A friction stay ends the swing of a tool cart's door, and this piece joins the stay to the door's 2 mm steel top sheet. Take the sheet's flat underside as datum. The stay's M6 stud runs parallel to it, 13.5 mm below, and its shoulder seats on an upright face 11 mm in from the door's end; a flange nut, 14.2 mm across, goes on behind.

When someone leans on the open door, the stud pulls with 260 N away from the sheet, about 24 degrees off square. No fastener may show on the door's outside. Along the door's end there is room for 82 mm from the stud toward the hinge side and 115 mm the other way, and a fixed rail passes 25 mm below the sheet, its near edge 47 mm from the stud toward the hinge side. Those 25 mm are kept so that the closing door crushes no finger on the rail. The yearly need is 4,000.

The pull tries to peel this piece off a thin sheet, so it has to spread the load. I use an angle of 2 mm S235, 95 mm long, with the stud 14 mm from its end on the hinge side. Its flat flange takes a row of three spot welds, and with a flat electrode outside they hardly show. The one by the stud may bear nearly the whole 260 N before prying, but a spot weld in 2 mm sheet holds some kilonewtons. Steel of the door's own gauge welds evenly.

Both legs are 22 mm. The upright one gives the nut a full seat: 8.5 mm of sheet below the stud's axis for a nut radius of 7.1 mm, and the bend starts above it. Over the fixed rail, though, it would pass by only 3 mm, 22 mm less than fingers need, and could crush one as the door shuts. The flat one gives the electrodes room beside the bend.

The angle therefore stops short of the rail, 14 mm from the stud. Its lower corner swings 56 mm from the hinge pin and the rail's edge lies 30 mm from it, which leaves 26 mm. The same blank is folded one way for a door's left end, seen from the hinge, and the other way for its right. The program draws the left one.

The stud hole is 6.4 mm. The two free lower corners are rounded 3 mm, since hands reach under the open door. Rounded corners alone would leave the long cut edges sharp, so the blank's edges are broken 0.3 mm on both sides all round, brushed on in the flat like the door's. One laser-cut blank and one fold make it, and it is powder coated together with the door after welding.

The part in CadQuery (millimetres):

```python
"""Door rib."""

import cadquery as cq

TOP_T = 2
CORNER_R = 3
BUMPER_H = 2.5
RIB_L, RIB_W = 95, 22  # angle under each end of a door, for the stay
HINGE_END = 14  # from the stud to the end on the hinge side, short of the rail to spare fingers
EDGE_BREAK = 0.3  # on both sides of the cut edges, brushed on in the flat
STAY_DROP = 11
STUD_HOLE = 6.4
BEND_R = 1.5 * TOP_T  # at the middle of the sheet
BEND_END = BEND_R + TOP_T / 2  # from the outer faces to the end of the bend

# Folded sheet, extruded toward the hinge. This is a door's left end, seen from the hinge; the right one is its mirror image.
rib = (
    cq.Workplane("YZ", origin=(HINGE_END - RIB_L, 0, 0))
    .moveTo(0, -RIB_W)
    .lineTo(0, -BEND_END)
    .tangentArcPoint((BEND_END, 0), relative=False)
    .lineTo(RIB_W, 0)
    .lineTo(RIB_W, -TOP_T)
    .lineTo(BEND_END, -TOP_T)
    .tangentArcPoint((TOP_T, -BEND_END), relative=False)
    .lineTo(TOP_T, -RIB_W)
    .close()
    .extrude(RIB_L)
)

# Lowest corners of the blank
rib = rib.edges("|Y and <Z").fillet(CORNER_R)


def runs_through(edge):
    """Whether an edge runs through the sheet."""
    return abs(edge.Length() - TOP_T) < 0.01


# Edges along every cut, on both sides of the sheet
cut_faces = [face for face in rib.faces().vals() if any(runs_through(edge) for edge in face.Edges())]
cut_edges = [edge for face in cut_faces for edge in face.Edges() if not runs_through(edge)]
rib = rib.newObject(cut_edges).chamfer(EDGE_BREAK)

stud_hole = (
    cq.Workplane("XZ")
    .center(0, -BUMPER_H - STAY_DROP)
    .circle(STUD_HOLE / 2)
    .extrude(TOP_T, both=True)
)

result = rib.cut(stud_hole)
```
